This part closes the front of a 750 W servo motor and bolts it to a machine. The datum is the mounting face, on the shaft axis.

- Machine: pilot Ø70 h7, 3 mm forward; four M6 on Ø90 at 45°; 82 mm square at most.
- Bearing 20 × 47 × 14, from 7 to 21 mm behind the face. It carries 451 N radially and up to 240 N axially, and must be held both ways.
- Shaft seal 20 × 35 × 7, from 2 mm in front to 5 mm behind.
- Housing: end face 10 mm behind, bore Ø74, joint tight against dust and damp.
- Four M4 cap screws on Ø83, each 15° beside an M6, enter from the front and run rearwards. No screw head may stand above the mounting face.
- Torque reaction 7.17 N m.
- 8,000 a year.

At 8,000 a year a die casting in A380 pays for its tool, and only the fits and joint faces are turned. I leave 0.5 mm of stock on the mounting face and on the joint to the housing.

The bearing seat is 46.99 mm, a light press. A shoulder at 7 mm stops the outer ring, and a circlip groove behind it takes thrust the other way. The boss wall round the seat is about 3 mm. A 1.5 mm thick lip stops the seal and stays 0.5 mm clear of the bearing.

The rear spigot is 5 mm long. Its O-ring groove leaves 1.2 mm for a 1.5 mm cord, about 19% squeeze.

The M4 heads sit 5 mm deep in notches open to the side, so a 4 mm head ends 1 mm below the face. Pockets front and rear leave a floor 3 mm thick where they overlap. Eight ribs tie the boss to the spigot, and cored holes thin the heavy corners, which helps the casting to fill and cool evenly.

CAD program (CadQuery, mm):

```python
"""Front flange."""

import math
import cadquery as cq

FLANGE, FLANGE_R, FLANGE_T = 80.4, 7, 10  # 80 mm servo flange: pilot 70 h7, four holes on a 90 circle
PILOT_D, PILOT_H = 70, 3
BOLT_CIRCLE, BOLT_HOLE = 90, 6.5
TIE_CIRCLE = 83
TIE_ANGLE = 60
TIE_HOLE = 4.5
TIE_SEAT = 5
TIE_NOTCH = 9
POCKET_IN, POCKET_OUT, POCKET_RIB, POCKET_DEPTH = 20, 31.5, 6, 2
STOCK = 0.5
CAST_DRAFT = 1.5
FRONT_SPIGOT = 74
SPIGOT_H = 5
SEAL_GROOVE = (1.4, 2, 1.2)  # for a 1.5 cord: from the shoulder, wide, deep
FRONT_BEARING, FRONT_BEARING_AT, FRONT_SEAT = (20, 47, 14), 7, 46.99  # 6204 C3 in an M7 seat
SEAL, SEAL_AT, FRONT_BOSS_END = (20, 35, 7), -2, 26.5
BORE_CLIP = (49.5, 1.85)


def polar(radius, degrees):
    return radius * math.cos(math.radians(degrees)), radius * math.sin(math.radians(degrees))


def turned(*points):
    """A turned shape, from half of its section as (radius, z)."""
    return cq.Workplane("XZ").polyline(points).close().revolve(360, (0, 0, 0), (0, 1, 0))


def ring(shape, count, radius=0, start=0, z=0):
    """Copies of a shape, evenly spaced round the axis."""
    return (
        cq.Workplane("XY", origin=(0, 0, z))
        .polarArray(radius, start, 360, count)
        .eachpoint(lambda loc: shape.moved(loc), True)
    )


def sectors(inner, outer, count, rib, radius, z, depth, taper):
    """Pockets round a hub, with ribs of even width between them."""
    sketch = (
        cq.Sketch()
        .circle(outer)
        .circle(inner, mode="s")
        .parray(outer / 2, 0, 360, count)
        .rect(outer + 2, rib, mode="s")
        .reset()
        .vertices()
        .fillet(radius)
    )
    return (
        cq.Workplane("XY", origin=(0, 0, z))
        .placeSketch(sketch)
        .extrude(depth, taper=taper)
        .rotate((0, 0, 0), (0, 0, 1), 180 / count)
    )


def spigot_cut(diameter, shoulder):
    """What the lathe takes round a spigot: the joint face, the O-ring's groove and the lead-in."""
    r, (start, wide, deep) = diameter / 2 - 0.015, SEAL_GROOVE
    steps = [(r, 0), (r, start), (r - deep, start), (r - deep, start + wide), (r, start + wide), (r, SPIGOT_H - 0.5), (r - 0.5, SPIGOT_H), (60, SPIGOT_H), (60, 0)]
    return turned(*[(x, shoulder + z) for x, z in steps])


def flange_casting():
    back, spigot, boss = FLANGE_T + STOCK, FRONT_SPIGOT / 2, FRONT_BEARING[1] / 2
    plate = cq.Sketch().rect(FLANGE, FLANGE).vertices().fillet(FLANGE_R)
    tie_x, tie_y = polar(TIE_CIRCLE / 2, TIE_ANGLE)
    notch = (
        cq.Workplane("XY", origin=(0, 0, -STOCK))
        .pushPoints([(tie_x, tie_y + TIE_NOTCH / 2)])
        .slot2D(2 * TIE_NOTCH, TIE_NOTCH, 90)
        .extrude(TIE_SEAT + STOCK, taper=4)
    )
    tie_hole = cq.Solid.makeCone(TIE_HOLE / 2 + 0.4, TIE_HOLE / 2, back - TIE_SEAT)
    core = cq.Solid.makeCone(1.9, 2.4, back - TIE_SEAT + 1.5)
    bolt_hole = cq.Solid.makeCone(BOLT_HOLE / 2 + 0.6, BOLT_HOLE / 2, back + STOCK)
    bolt_mouth = cq.Solid.makeCone(BOLT_HOLE / 2 + 1.3, BOLT_HOLE / 2, 1.6)
    return (
        cq.Workplane("XY", origin=(0, 0, back))
        .placeSketch(plate)
        .extrude(-back - STOCK, taper=CAST_DRAFT)
        .union(turned((0, -PILOT_H), (PILOT_D / 2 + 0.4, -PILOT_H), (PILOT_D / 2 + 0.6, -STOCK), (0, -STOCK)))
        .union(turned((spigot - 2.8, back), (spigot + 0.6, back), (spigot + 0.4, FLANGE_T + SPIGOT_H), (spigot - 2.4, FLANGE_T + SPIGOT_H)))
        .union(turned((0, back), (boss + 3.6, back), (boss + 3, FRONT_BOSS_END), (0, FRONT_BOSS_END)).faces(">Z").edges().fillet(0.8))
        .cut(sectors(POCKET_IN, POCKET_OUT, 4, POCKET_RIB, 1.5, -PILOT_H, POCKET_DEPTH, 15))
        .cut(sectors(boss + 3.6, spigot - 2.8, 8, 2.5, 1.5, back, -8.5, 3.6))  # ribbed inside
        .cut(turned((0, -PILOT_H), (SEAL[1] / 2 - 0.3, -PILOT_H), (SEAL[1] / 2 - 0.8, 4.5), (16.2, 4.5), (16, 6.5), (18.9, 6.5), (19.2, 4.2), (21, 4.2), (21.3, 7.5), (boss - 1, 7.5), (boss - 0.25, FRONT_BOSS_END), (0, FRONT_BOSS_END)))
        .cut(ring(notch.val(), 4))
        .cut(ring(tie_hole, 4, TIE_CIRCLE / 2, TIE_ANGLE, TIE_SEAT))
        .cut(ring(core, 4, TIE_CIRCLE / 2 - 1, 90 - TIE_ANGLE, TIE_SEAT - 1.5))  # cores out the thick corner
        .cut(ring(bolt_hole, 4, BOLT_CIRCLE / 2, 45, -STOCK))
        .cut(ring(bolt_mouth, 4, BOLT_CIRCLE / 2, 45, -STOCK))
    )


pilot, seal, seat, seal_end, clip = PILOT_D / 2 - 0.005, SEAL[1] / 2, FRONT_SEAT / 2, SEAL_AT + SEAL[2], FRONT_BEARING_AT + FRONT_BEARING[2]
flange = (
    flange_casting()
    .cut(turned((pilot - 0.3, -PILOT_H), (pilot, 0.3 - PILOT_H), (pilot, 0), (60, 0), (60, -PILOT_H)))
    .cut(spigot_cut(FRONT_SPIGOT, FLANGE_T))
    .cut(turned((0, -PILOT_H), (seal + 0.5, -PILOT_H), (seal, 0.5 - PILOT_H), (seal, seal_end), (15, seal_end), (15, FRONT_BEARING_AT),
                (seat, FRONT_BEARING_AT), (seat, clip), (BORE_CLIP[0] / 2, clip), (BORE_CLIP[0] / 2, clip + BORE_CLIP[1]), (seat, clip + BORE_CLIP[1]),
                (seat, FRONT_BOSS_END - 0.6), (seat + 0.6, FRONT_BOSS_END), (0, FRONT_BOSS_END)))  # seats of seal and bearing
)

result = flange
```
